This rod lifts a dancing robot's heel. Its upper end hangs on a crank in the calf and its lower end on the heel, both through bought M6 male rod ends with lock nuts.

Set the ball centres 371.7 mm apart. From ball centre to thread tip a rod end is 40 mm long; 10 mm of the thread should engage, and the assembler needs a little adjustment.

The drive peaks at 67 N m. With the toes fully raised, the crank's effective lever shrinks to 16 mm, which gives 4.2 kN. Treat that as push as well as pull. Every step reverses the load. Make 2,000 a year for dry, indoor running.

The rod ends take up 30 mm at each side, so the bar is 371.7 - 60 = 311.7 mm long. Nothing asks for a bend or a varying section. I saw it from 9 mm round 42CrMo4, tap both ends and zinc plate it.

Buckling sets the 9 mm. Pinned over 372 mm, it carries about 4.7 kN against 4.2 kN of push; an 8 mm bar would carry 2.9 kN and fail. The softer M6 shanks take some of that thin margin, so the assembled rod needs a push test.

The M6 threads are 13 mm deep, 3 mm more than the engagement, for adjustment. They leave a 1.5 mm wall. Its net section of 35 mm² sees 4,200 / 35 = 120 MPa, so the bar's ends are not the limit.

The model, in CadQuery:

```python
"""Ankle pitch rod."""

import math
import cadquery as cq

SHIN_LENGTH = 500
PITCH = 1  # of the M6 thread

# The male rod ends
size = 6
width = 8  # over the ball's hubs
engaged = 10
mouth = 40 - engaged  # From the ball to the end of the rod.

CALF_DRIVE = cq.Vector(0, 17, -127)
PITCH_CRANK = 26
tilt = math.radians(22)
PITCH_CRANK_AT = cq.Plane(CALF_DRIVE, xDir=(math.cos(tilt), 0, -math.sin(tilt)), normal=(0, 1, 0))
PITCH_BALL = cq.Vector(PITCH_CRANK, 0, 7 + width / 2)
HEEL_BALL = cq.Vector(-25.5, 0, -4)
PITCH_ROD = (PITCH_CRANK_AT.toWorldCoords(PITCH_BALL) - HEEL_BALL + cq.Vector(0, 0, SHIN_LENGTH)).Length
diameter = 9
centres = PITCH_ROD

length = centres - 2 * mouth

# Tapped hole: the thread, then the core drill with its tip
r, z = size / 2, engaged + 3
core, end = r - PITCH / 2, z + 2 * PITCH
tapped = (
    cq.Workplane("XZ")
    .polyline([(0, 0), (r, 0), (r, z), (core, z), (core, end), (0, end + 0.6 * core)])
    .close()
    .revolve(360, (0, 0), (0, 1))
)

result = (
    cq.Workplane("XY")
    .circle(diameter / 2)
    .extrude(length)
    .cut(tapped)
    .cut(tapped.mirror("XY", (0, 0, length / 2)))
)
```
